A control card, 42 mm wide and 1.6 thick, stands upright on a power module's main board, also 1.6 thick, and needs thirteen connections to it and support while it is soldered. The card's lower edge rests on the board, and its row of 1.0 mm holes is 4 mm up. Two contacts at one end carry a high voltage against the others and need a wider creepage path. There is one card per module, 200,000 a year, and the joint is never unplugged.

As the card is never unplugged, a plug and socket would add cost and contacts that can fail. A bought right-angle pin header, soldered at both ends, connects the card and holds it upright.

It is a single row at 2.54 mm pitch with fifteen places, 38.1 mm long, which fits within the card's 42 mm. Places three and four are left empty. That puts 7.62 mm between the second and fifth pins' centres, about 6.9 mm face to face, and separates the high-voltage pair using a standard moulding. On both boards the creepage path runs between the solder lands and is shorter: about 6.0 mm with lands of 1.6 mm.

The body is 2.54 mm square and lies against the card's face. The pins rise to the card's holes 4 mm above the board and pass 1 mm through the card. Downward they pass 1 mm through the main board.

The model, in FreeCAD:

```python
"""Card header."""

import FreeCAD as App
import Part
from FreeCAD import Vector

GRID = 2.54
BOARD_T = 1.6
CARD_HOLES_Y = 4
HEADER_LEADS = [((i - 6.5) * GRID, 0) for i in range(15) if i not in (2, 3)]  # two are left out, for creepage

body = Part.makeBox(
    HEADER_LEADS[-1][0] - HEADER_LEADS[0][0] + GRID,
    GRID,
    GRID,
    Vector(HEADER_LEADS[0][0] - GRID / 2, -GRID / 2, 0),
)

leads = [
    Part.makeCylinder(0.35, CARD_HOLES_Y + 0.5 + BOARD_T + 1, Vector(x, y, -(BOARD_T + 1)))
    for x, y in HEADER_LEADS
]

# the card lies on the +y side
card_leads = [
    Part.makeCylinder(0.3, GRID / 2 + BOARD_T + 1, Vector(x, 0, CARD_HOLES_Y), Vector(0, 1, 0))
    for x, _ in HEADER_LEADS
]

result = body.multiFuse(leads + card_leads)
Part.show(result)
```
